A person pushes a loaded cart's drawbar into a coupling, and this part must bring its eye over the tow pin. Origin: pin axis, x forward, z = 0 at the underside of the socket's roof.

- Tongue: steel, 54 mm wide, z −20 to −8, arriving from the rear. Its nose is a half circle about a 36 mm eye.
- Pin: 30 mm, rising through the eye.
- Socket: 5 mm steel, inner walls at y ±57. The roof covers x −60 to +34 and meets the walls in 5 mm inside radii. From x −118 to −60 the roof is much higher.
- Its base ends at x +50; a collar below reaches up to z −27.6.
- Braking presses the tongue forward with about 300 N.
- Dry indoor use, many couplings a day, no lubrication.
- 300 a year; replaceable.

The eye has only 3 mm round the pin, so the tongue's round nose is the surface to locate. The seat is a half circle of 27.5 mm radius about the pin, 0.5 mm larger than the nose. Braking pressure is 300 / (54 × 12) = 0.5 MPa, so acetal can take it and slides on steel without grease.

Behind the seat a 55 mm wide throat runs straight for 45 mm and squares up the tongue. Then the sides open at 20° to a 107 mm mouth, nearly the socket's full width.

Under the low roof the body is 102 mm wide, which keeps it 1 mm inside the bend radii. Farther back, where the roof is high, the wings spread to 113 mm.

It is milled from plate, 25 mm thick, and clears the collar by 2.6 mm. Four M6 threads, 18 mm deep, take screws through the roof, so a worn funnel can be changed.

The model, in FreeCAD:

```python
"""Socket funnel."""

import FreeCAD as App
import Part
from FreeCAD import Vector

PIN_X = -782
SOCKET_T, SOCKET_W = 5, 124
SOCKET_X = (-900, -842, -748)  # mouth, keeper, front
FUNNEL_T, FUNNEL_PLAY, FUNNEL_FRONT, FUNNEL_THROAT = 25, 0.5, 44, 45  # it leads the eye over the pin
FUNNEL_SCREWS = [(x, y) for x in (-45, 20) for y in (-38, 38)]
TONGUE_W = 54
PITCH = {3: 0.5, 4: 0.7, 5: 0.8, 6: 1, 8: 1.25, 10: 1.5}


def tapped(d, depth):
    """The room of a blind thread from z = 0 down, with the core hole's run-out and point."""
    core, floor = round(d - PITCH[d], 1) / 2, depth + 2 * PITCH[d]
    down = Vector(0, 0, -1)
    thread = Part.makeCylinder(d / 2, depth, Vector(0, 0, 0), down)
    run_out = Part.makeCylinder(core, floor - depth, Vector(0, 0, -depth), down)
    point = Part.makeCone(core, 0, 0.6 * core, Vector(0, 0, -floor), down)
    return thread.multiFuse([run_out, point]).removeSplitter()


def upright_edges(shape, x):
    """The edges parallel to z at this x."""
    return [e for e in shape.Edges if e.BoundBox.ZLength > FUNNEL_T / 2 and all(abs(v.X - x) < 1e-4 for v in e.Vertexes)]


FUNNEL_THREAD, FUNNEL_SEAT = 18, TONGUE_W / 2 + FUNNEL_PLAY
FUNNEL_MOUTH = (SOCKET_X[0] - PIN_X + 2, SOCKET_W / 2 - SOCKET_T - 3.5)  # the tip of a wing

(entry, mouth), keeper, side = FUNNEL_MOUTH, SOCKET_X[1] - PIN_X, SOCKET_W / 2 - 2 * SOCKET_T - 1
half = [(FUNNEL_FRONT, side), (keeper, side), (keeper - 30, mouth + 3), (entry, mouth + 3), FUNNEL_MOUTH, (-FUNNEL_THROAT, FUNNEL_SEAT), (0, FUNNEL_SEAT)]
points = [Vector(x, y, -FUNNEL_T) for x, y in [(x, -y) for x, y in half[::-1]] + half]
seat = Part.Arc(points[-1], Vector(FUNNEL_SEAT, 0, -FUNNEL_T), points[0]).toShape()
plan = Part.Face(Part.Wire(Part.makePolygon(points).Edges + [seat]))

funnel = plan.extrude(Vector(0, 0, FUNNEL_T))
funnel = funnel.makeFillet(12, upright_edges(funnel, FUNNEL_FRONT))
funnel = funnel.makeFillet(30, upright_edges(funnel, keeper))

screw = tapped(6, FUNNEL_THREAD)
for x, y in FUNNEL_SCREWS:
    funnel = funnel.cut(screw.translated(Vector(x, y, 0)))

result = funnel
Part.show(result)
```
